Under the transformer's cover, each 400 V terminal rod needs an insulating piece that takes the rod's upward pull and stops it turning while its nuts are tightened.

Heights are below the cover's underside, on the rod's axis:
- The cover's hole is 45 mm. A cork ring, 70 mm outside and 2 mm thick, lies against the underside.
- The upper porcelain's spigot, 43 mm across, reaches down to 4 mm.
- The rod is 16 mm. Brazed on it is a sharp-cornered hexagon, 32 mm across flats and 12 mm high, with its top at 21 mm. A 2 mm board washer lies on that.
- A live copper palm starts at 33 mm.

Stay above the palm and within 100 mm diameter. The rod carries 455 A, the cover is earthed, and the oil reaches 100 °C. The clamping force is permanent. Quantity: 1,800 a year, three per transformer.

This piece is clamped for life in hot oil, and it separates a live rod from an earthed cover. Porcelain insulates and does not creep under that load. It is pressed, because the hexagon socket cannot be turned, then glazed and fired.

The body is 70 mm across, to match the cork ring, and 26 mm high. That leaves 5 mm to the copper palm.

The socket underneath is 33 mm across flats and 9 mm deep. With the 2 mm washer in it, 7 mm of the hexagon is held. The 1 mm of play lets the rod turn about 3° before the flats bear. The socket's corners are rounded to 1.5 mm, and the hexagon's sharp corners still clear them.

On top, a 46 mm recess, 6 mm deep, takes the spigot with 1.5 mm all round and 4 mm below its tip, so the clamping force does not pass from porcelain to porcelain. Between recess and socket 11 mm is left to carry the rod's pull. The rod's hole is 18 mm.

CAD program (OpenSCAD, mm):

```openscad
// LV inner insulator, as it hangs under the cover: z points up, and z = 0 is the cover's top, COVER_T above its underside.

$fn = 96;

COVER_T = 6;
CUSHION_T = 2;  // pads between porcelain and metal
PHASE_STEM = 16;
PHASE_HOLE = 45;
PHASE_FOOT = 72;
PHASE_COLLAR = 32;
LV_SPIGOT_L = 10;
LV_INNER_H = 26;
LV_KEY_DEPTH = 9;
LV_KEY_PLAY = 1;
LV_INNER_Z = -COVER_T - CUSHION_T - LV_INNER_H;
FOOT_FILLET = 5;
KEY_FILLET = 1.5;
eps = 0.01;

// A round length on the z axis.
module barrel(d, z0, z1) {
    translate([0, 0, min(z0, z1)])
        cylinder(d = d, h = abs(z1 - z0));
}

// A barrel with its lower edge rounded.
module rounded_barrel(d, z0, z1, r) {
    translate([0, 0, z0])
        rotate_extrude()
            hull() {
                square([d / 2 - r, z1 - z0]);
                translate([0, r]) square([d / 2, z1 - z0 - r]);
                translate([d / 2 - r, r]) circle(r);
            }
}

module hexagon(across_flats) {
    circle(d = across_flats / cos(30), $fn = 6);
}

difference() {
    rounded_barrel(PHASE_FOOT - 2, LV_INNER_Z, LV_INNER_Z + LV_INNER_H, FOOT_FILLET);
    barrel(PHASE_HOLE + 1, -LV_SPIGOT_L - 4, 0);
    barrel(PHASE_STEM + 2, LV_INNER_Z, 0);
    // holds the rod's collar
    translate([0, 0, LV_INNER_Z - eps])
        linear_extrude(LV_KEY_DEPTH + eps)
            offset(r = KEY_FILLET) offset(delta = -KEY_FILLET)
                hexagon(PHASE_COLLAR + LV_KEY_PLAY);
}
```
